The rotor of a hybrid stepper has six toothed cores, each 15.5 mm long, and this is the sheet they are stacked from. We use 3.6 million a year.

The rotor runs in a 50 mm stator bore with a 0.1 mm gap and needs 50 teeth. The cores sit on a 19.97 mm shaft with one straight keyway, 4 mm wide, whose floor is 8.5 mm from the axis. Alternate cores must stand half a tooth pitch apart on that same keyway, and we want a single sheet design for both.

Holding torque is 12.5 N m over all six cores. At 1,000 rpm the field in the stator alternates at 833 Hz. A separate end sheet starts each core. Cores are bonded to the shaft, then ground on their rim.

One sheet has to serve both tooth positions. I set the teeth a quarter pitch, 1.8°, off the locating tab: a core turned over then stands half a pitch on, in the same keyway.

At 3.6 million a year the sheet comes from a progressive die. M400-50A at 0.5 mm keeps eddy currents down at 833 Hz. Four half-sheared pegs, 2.5 mm across on a 16 mm radius, press into the next sheet, so cores leave the die as stacks.

The finished rim is 49.8 mm, which gives the 0.1 mm gap. The sheet is stamped at 49.9 mm, which gives 0.05 mm of stock all round: stamped at 49.8 mm, it would have nothing to spare, and grinding that much off would open the gap to 0.15 mm. I ask the end sheet's designer for the same 49.9 mm, since it is ground with the core. Once ground, tooth gaps are 1.9 mm wide at the rim and 1.5 mm deep, and narrow toward the floor, which leaves the teeth stronger roots.

The bore is 20 mm. The tab is 3.98 mm wide and reaches in to 8.7 mm, clear of the keyway's floor. A core's 2.1 N m puts about 220 N on its tabs, or 13 MPa, even without the bond.

The model, in CadQuery:

```python
"""Rotor lamination, drawn as stamped, with stock on its rim for grinding."""

import cadquery as cq

SHEET_T = 0.5
BORE_D = 50
AIR_GAP = 0.1
GAP_STOCK = 0.05  # all round the rim, which is ground to ROTOR_D once the cores are bonded to the shaft
ROTOR_D, ROTOR_BORE = BORE_D - 2 * AIR_GAP, 20
ROTOR_TEETH, ROTOR_GAP_W, ROTOR_GAP_DEPTH = 50, 1.9, 1.5
ROTOR_TOOTH_TURN = 360 / ROTOR_TEETH / 4  # the teeth stand a quarter pitch off the tab, so a sheet turned over stands half a pitch on
ROTOR_TAB_W, ROTOR_TAB_AT = 3.98, 8.7
TOOTH_FLANK = 0.35  # the gap between two teeth narrows toward its floor by this on each side
INTERLOCK_D, INTERLOCK_H, ROTOR_INTERLOCK_R = 2.5, 0.25, 16


def rods(d, z0, z1):
    """A rod at each of the rotor's interlocks."""
    return (
        cq.Workplane("XY", origin=(0, 0, z0))
        .polarArray(ROTOR_INTERLOCK_R, 0, 360, 4)
        .circle(d / 2)
        .extrude(z1 - z0)
    )


def tooth_gap(tip, depth, width):
    """The gap between two teeth on +X, from a little beyond their tips to its floor."""
    beyond, mouth, floor = tip - depth / 2, (width + TOOTH_FLANK) / 2, width / 2 - TOOTH_FLANK
    return [(beyond, -mouth), (tip + depth, -floor), (tip + depth, floor), (beyond, mouth)]


ROTOR_GAP = tooth_gap(ROTOR_D / 2, -ROTOR_GAP_DEPTH, ROTOR_GAP_W)


def interlocks(sheet, pierced):
    """Half-sheared pegs, which press into the pits of the next lamination. The sheet that begins a stack is pierced there, and so parts it from the one before."""
    if not pierced:
        sheet = sheet.union(rods(INTERLOCK_D, SHEET_T, SHEET_T + INTERLOCK_H))
    return sheet.cut(rods(INTERLOCK_D, 0, SHEET_T if pierced else INTERLOCK_H))


pierced = False

tab_end = ROTOR_BORE / 2 + 1
tab = (
    cq.Workplane("XY")
    .center(0, (ROTOR_TAB_AT + tab_end) / 2)
    .rect(ROTOR_TAB_W, tab_end - ROTOR_TAB_AT)
    .extrude(SHEET_T)
)

gap = cq.Workplane("XY").polyline(ROTOR_GAP).close().extrude(SHEET_T).val()
gaps = (
    cq.Workplane("XY")
    .polarArray(0, ROTOR_TOOTH_TURN, 360, ROTOR_TEETH)
    .eachpoint(lambda loc: gap.moved(loc))
)

sheet = (
    cq.Workplane("XY")
    .circle(ROTOR_D / 2 + GAP_STOCK)
    .circle(ROTOR_BORE / 2)
    .extrude(SHEET_T)
    .union(tab)
    .cut(gaps)
)

result = interlocks(sheet, pierced)
```
